- It caps the rear end of one stator tooth, so that the wire never bends over steel, and it anchors both wire ends. Datum: the end of the steel stack, Z away from it; X is the radius from the motor's axis.
- Tooth: neck 2.5 wide from X 10.5 to 15.5, shoe inward to radius 9.8, yoke outward to 18.5, with a 1.2 mm hole at X 16.1.
- Slot films on both flanks stand 1.9 proud.
- Coil: 160 turns of 0.2 mm wire, wound under tension.
- Two pins, 0.4 x 3.5, knurled to 0.46 near the foot and pressed in, at X 16.35, Y ±1.9, with their feet at Z 2.8; the wire is wrapped round each and soldered.
- A flat ring board, 34.6 across, rests at Z 4.8.
- Teeth stand at 30°, with 1.2 mm between their shoes, and are slid together along the axis after winding. Each yoke hooks into the next by a tongue of 0.5 mm radius, centred on the slot's middle at radius 17.3, which slides past the neighbour's insulator.
- Winding near 110 °C; flame-retardant.
- 240,000 a year.

Soldered pins in a thin wall near 110 °C need a stiff, heat-resistant plastic. PBT with 30% glass, V0 grade, is injection-moulded, parted at the face on the steel, with 0.5° of draft on the lip and the wall. The floor's flanks, the post and the peg are at most 2.2 mm high and stay straight.

The floor over the neck is 2.2 mm high, so it stands above the films. Its edges are rounded to 0.4 mm, twice the wire's diameter. A lip of 3.6 mm over the shoe and a wall of 4 mm over the yoke guide the end turns, though the tallest stand about 0.4 mm above the wall.

The pins stand in the middle of that wall, 1.2 mm deep, or three diameters, with about 0.6 mm of plastic beside them. Between them a post rises to 4.8 mm and carries the board. That leaves 0.8 mm under the board for the wrapped wire.

A peg of 1.1 mm, 1.8 long, locates the piece, and the coil holds it down. The wall stops 0.7 mm short of the slot's middle, so the neighbour's tongue, which reaches 0.5 mm past it, slides by with 0.2 mm to spare.

The model, in CadQuery:

```python
"""Rear insulator. Its wall holds the coil's two pins, and its post carries the connection ring."""

import math
import cadquery as cq

TEETH = 12
HALF_PITCH = 180 / TEETH
TOOTH_W = 2.5
SHOE_R = 10.5
SLOT_FLOOR = 15.5
SLOT_MOUTH = 1.2
TONGUE_R = 0.5
PEG_R, PEG_D, PEG_H, PEG_PLAY = 16.1, 1.2, 1.8, 0.1
BOBBIN_BORE, BOBBIN_FLOOR, BOBBIN_EDGE_R, BOBBIN_LIP, BOBBIN_DRAFT = 19.7, 2.2, 0.4, 3.6, 0.5
BOBBIN_R, BOBBIN_WALL, BOBBIN_POST = 17.3, 4, 4.8
PIN_AT = (16.35, 1.9)
PIN_D = 0.4
PIN_Z = 2.8


def polar(r, angle):
    return r * math.cos(math.radians(angle)), r * math.sin(math.radians(angle))


def slope(angle):
    return math.tan(math.radians(angle))


def beside(x, gap):
    """A point at x on the tooth along +X, that far short of the middle of the next slot."""
    return x, x * slope(HALF_PITCH) - gap / polar(1, HALF_PITCH)[0]


def beside_at_radius(r, gap):
    """A point at radius r, that far short of the middle of the next slot."""
    return polar(r, HALF_PITCH - math.degrees(math.asin(gap / r)))


def end_insulator(radius, wall):
    """It stands on the end of the tooth along +X, between the ends of the two liners: a floor, a lip over the shoe, a wall over the yoke and a peg."""
    floor = (
        cq.Workplane("XY", origin=(SHOE_R - 0.1, 0, 0))
        .box(SLOT_FLOOR - SHOE_R + 0.2, TOOTH_W, BOBBIN_FLOOR, centered=(False, True, False))
        .edges("|X and >Z")
        .fillet(BOBBIN_EDGE_R)
    )

    x1, y1 = beside_at_radius(BOBBIN_BORE / 2, SLOT_MOUTH / 2)
    x2, y2 = beside(SHOE_R, SLOT_MOUTH / 2)
    lip = (
        cq.Workplane("XY")
        .moveTo(x1, -y1)
        .lineTo(x2, -y2)
        .lineTo(x2, y2)
        .lineTo(x1, y1)
        .threePointArc((BOBBIN_BORE / 2, 0), (x1, -y1))
        .close()
        .extrude(BOBBIN_LIP, taper=BOBBIN_DRAFT)
    )

    x1, y1 = beside(SLOT_FLOOR, TONGUE_R + 0.2)
    x2, y2 = beside_at_radius(radius, TONGUE_R + 0.2)
    back = (
        cq.Workplane("XY")
        .moveTo(x2, -y2)
        .threePointArc((radius, 0), (x2, y2))
        .lineTo(x1, y1)
        .lineTo(x1, -y1)
        .close()
        .extrude(wall, taper=BOBBIN_DRAFT)
    )

    peg = (
        cq.Workplane("XY", origin=(PEG_R, 0, -PEG_H))
        .circle((PEG_D - PEG_PLAY) / 2)
        .extrude(PEG_H)
        .faces("<Z")
        .edges()
        .chamfer(0.2)
    )
    return floor.union(lip).union(back).union(peg)


post = cq.Workplane("XY", origin=(PIN_AT[0], 0, BOBBIN_WALL)).box(
    1.3, 2.2, BOBBIN_POST - BOBBIN_WALL, centered=(True, True, False)
)
pin_holes = (
    cq.Workplane("XY", origin=(0, 0, PIN_Z))
    .pushPoints([(PIN_AT[0], side * PIN_AT[1]) for side in (-1, 1)])
    .circle(PIN_D / 2)
    .extrude(BOBBIN_WALL - PIN_Z)
)

result = end_insulator(BOBBIN_R, BOBBIN_WALL).union(post).cut(pin_holes)
```
